Where a servo's flat three-core lead (3.9 x 1.3 mm) leaves the case, tugs and bends must not reach the solder joints inside. The end wall there is 1.3 mm thick and has an opening 6 mm wide, which closes to 2.4 mm high when the case's two halves are screwed together; behind it, from the wall's inner face, is a pocket 2 mm deep and 7.4 mm wide, which starts 2.1 mm below the opening's middle and is open above. The servo is used outdoors in dust, its lead has to be bent through a tight panel opening, and 100,000 are built a year.

A soft part can seal, grip and bend at once, so this is a TPE moulding that is threaded onto the lead before soldering.

Its neck is 6 mm wide and 2.8 mm high. The closing case squeezes it to 2.4 mm, by 14%, and that presses it onto the lead and shuts out dust. The passage is 3.7 x 1.1 mm, 0.2 mm tight on the lead even before clamping.

A 1 mm flange inside, 0.6 mm wider than the neck all round, keeps a tug from drawing the relief through the wall; a shoulder outside keeps it from being pushed in. Beyond the wall a 5 mm boot narrows by 8° a side, so that it grows softer toward its end and the lead bends in a curve and not at the case's edge.

The model, in build123d:

```python
"""Strain relief."""

from math import radians, tan
from build123d import *

CASE_L = 40.7
LID_H = 4.0
SEAM_Z = 25.8
DRAFT = 0.5
LEAD_D = 1.3
NECK_W, NECK_H, FLANGE, FLANGE_T, BOOT_L, BOOT_TAPER = 6.0, 2.8, 0.6, 1.0, 5.0, 8  # strain relief
LEAD_GRIP = 0.2
BODY_WALL = 1.2
FIT = 0.1
BODY_MID_Z = (LID_H + SEAM_Z) / 2
BODY_FLARE = (BODY_MID_Z - LID_H) * tan(radians(DRAFT))  # the body has the case's size at half its height, and widens toward its open rim
WALL_IN_Y, WALL_OUT_Y = CASE_L / 2 - BODY_WALL, CASE_L / 2 + BODY_FLARE
WALL_T = WALL_OUT_Y - WALL_IN_Y


def lead_way(y):
    """The passage for the three-core flat lead."""
    with BuildSketch(Plane.XZ.offset(-y)) as way:
        SlotOverall(3 * LEAD_D - LEAD_GRIP, LEAD_D - LEAD_GRIP)
    return way.sketch


with BuildPart() as relief:
    with BuildSketch(Plane.XZ):
        RectangleRounded(NECK_W + 2 * FLANGE, NECK_H + 2 * FLANGE, FLANGE)
    extrude(amount=FLANGE_T)
    with BuildSketch(Plane.XZ):
        Rectangle(NECK_W, NECK_H)
    extrude(amount=-WALL_T - FIT)
    with BuildSketch(Plane.XZ.offset(-WALL_T - FIT)):
        RectangleRounded(NECK_W + 2 * FLANGE, NECK_H + 2 * FLANGE, 2 * FLANGE)
    extrude(amount=-BOOT_L, taper=BOOT_TAPER)
    extrude(lead_way(0), amount=2 * BOOT_L, both=True, mode=Mode.SUBTRACT)

result = relief.part
```
